This part carries the two front wheels of a hand-pushed trolley and ties its two rails together. It doesn't turn.

Measure from the trolley's middle, the same on both sides. The rails are 3 mm sheet with inner faces at 242 and 12.2 mm holes. Outside each rail come a 4 mm spacer, a wheel hub from 249 to 282 with two bearings of 12 mm bore and a sleeve between them, another 4 mm spacer, and an M12 lock nut 14.4 high. The tyre's middle is at 270. Nothing may stand out beyond 330.

Each wheel carries 250 N when the rear is lifted, and about three times that on a door sill. Floors are wet. Yearly need: 300.

The nuts need something to pull against, so I use a thicker middle with a shoulder at each rail. Bright free-cutting bar of 15 mm stays as drawn between the rails. The ends are turned to 11.98 for the bearings and threaded M12, then everything is zinc plated.

Each nut clamps spacers, inner rings, sleeve and rail against the shoulder at 242. That stack ends at 286 and the nut at 300.4, so the axle runs to 303.

Bending is worst at the shoulder: 250 N × 28 = 7 N·m, or 42 MPa in the 12 mm end, and about 125 MPa on a sill.

The shoulder is the limit on tightening. After its 0.3 chamfer it bears on only 46 mm² of sheet, which at 235 MPa takes 10.8 kN. The nut must be done up to well below what an M12 thread could bear.

The model, in OpenSCAD:

```openscad
// Axle.

$fn = 96;

FRAME_T = 3;
RAIL_Y = 245;
DECK_Y = RAIL_Y - FRAME_T;
AXLE_D = 15;
AXLE_SEAT = 11.98;
AXLE_Y = 303;

// A rod along z from -y to y, both ends broken by c.
module chamfered_rod(d, y, c) {
    rotate_extrude()
        polygon([
            [0, -y],
            [d / 2 - c, -y],
            [d / 2, -y + c],
            [d / 2, y - c],
            [d / 2 - c, y],
            [0, y]
        ]);
}

module axle() {
    union() {
        chamfered_rod(AXLE_D, DECK_Y, 0.3);
        chamfered_rod(AXLE_SEAT, AXLE_Y, 1.2);
    }
}

axle();
```
